Moving closure of a small relief valve on a high-vacuum housing. It opens outward when thawing gas inside rises about 18 kPa above atmosphere, then closes again.

- Distances are from the seat face, positive inward.
- Seat: an O-ring, 15 mm inside with 2 mm cord, in a groove reaching out to 20.3 mm. The body is a hexagon, 24 mm across flats.
- Guide: a 4 mm hole through a web 6 mm thick.
- A 14 mm spring and a loose keeper sit on the stem behind the web. The keeper's far face is at 21.5 mm, held there by a DIN 6799 clip for a 3.2 mm groove, 0.6 mm thick.
- The keeper limits the lift to 1.5 mm.
- Load when shut: 27 N (0.101 MPa × 227 mm² plus 4 N of spring).
- Vacuum on one side, air on the other; wet gas and charcoal dust pass when open. Warming to 70 °C.
- Needed: 400 a year.

The poppet is part of the vacuum wall, so disc and stem are turned as one piece of 304L. A separate stem would add a joint that could leak. Turning also leaves circular marks on the sealing face, which run along the O-ring and not across it.

- **Disc:** 22 mm across and 3 mm thick. It covers the groove's 20.3 mm edge by 0.85 mm all round, so the metal outside the ring limits the squeeze. It stays within the 24 mm hexagon, where a spanner passes over it.
- **Stem:** 3.9 mm in the 4 mm guide, free to slide dry.
- **Clip groove:** 3.2 mm across and 0.7 mm wide, from 21.4 to 22.1 mm, to suit the 0.6 mm clip. Even the full 27 N would put only 3.4 MPa on its 8 mm² core.
- **Stem end:** at 25 mm, which leaves 2.9 mm of metal behind the clip. The end is chamfered 0.5 mm to enter guide, spring and keeper.

CAD program (CadQuery, mm):

```python
"""Poppet. The seat face is at z = 0 and z points outward, so distances inward are negative here."""

import cadquery as cq

SLIP = 0.1
EDGE = 0.5
RELIEF_WEB = 6
POPPET_D = 22
POPPET_T = 3
POPPET_STEM = 4
POPPET_L = 25
RELIEF_SPRING = (7.5, 0.6, 14)  # outside, wire, fitted length
KEEPER_T = 1.5
CLIP_GROOVE = (3.2, 0.7)
CLIP_T = 0.6
KEEPER_DROP = RELIEF_WEB + RELIEF_SPRING[2] + KEEPER_T
CLIP_Z = -KEEPER_DROP - CLIP_T + CLIP_GROOVE[1] / 2


def groove(d0, d1, middle, width):
    return (
        cq.Workplane("XY", origin=(0, 0, middle - width / 2))
        .circle(d1 / 2)
        .circle(d0 / 2)
        .extrude(width)
    )


stem = cq.Workplane("XY").circle((POPPET_STEM - SLIP) / 2).extrude(-POPPET_L)

result = (
    cq.Workplane("XY")
    .circle(POPPET_D / 2)
    .extrude(POPPET_T)
    .union(stem)
    .faces(">Z or <Z")
    .edges()
    .chamfer(EDGE)
    .cut(groove(CLIP_GROOVE[0], POPPET_STEM, CLIP_Z, CLIP_GROOVE[1]))
)
```
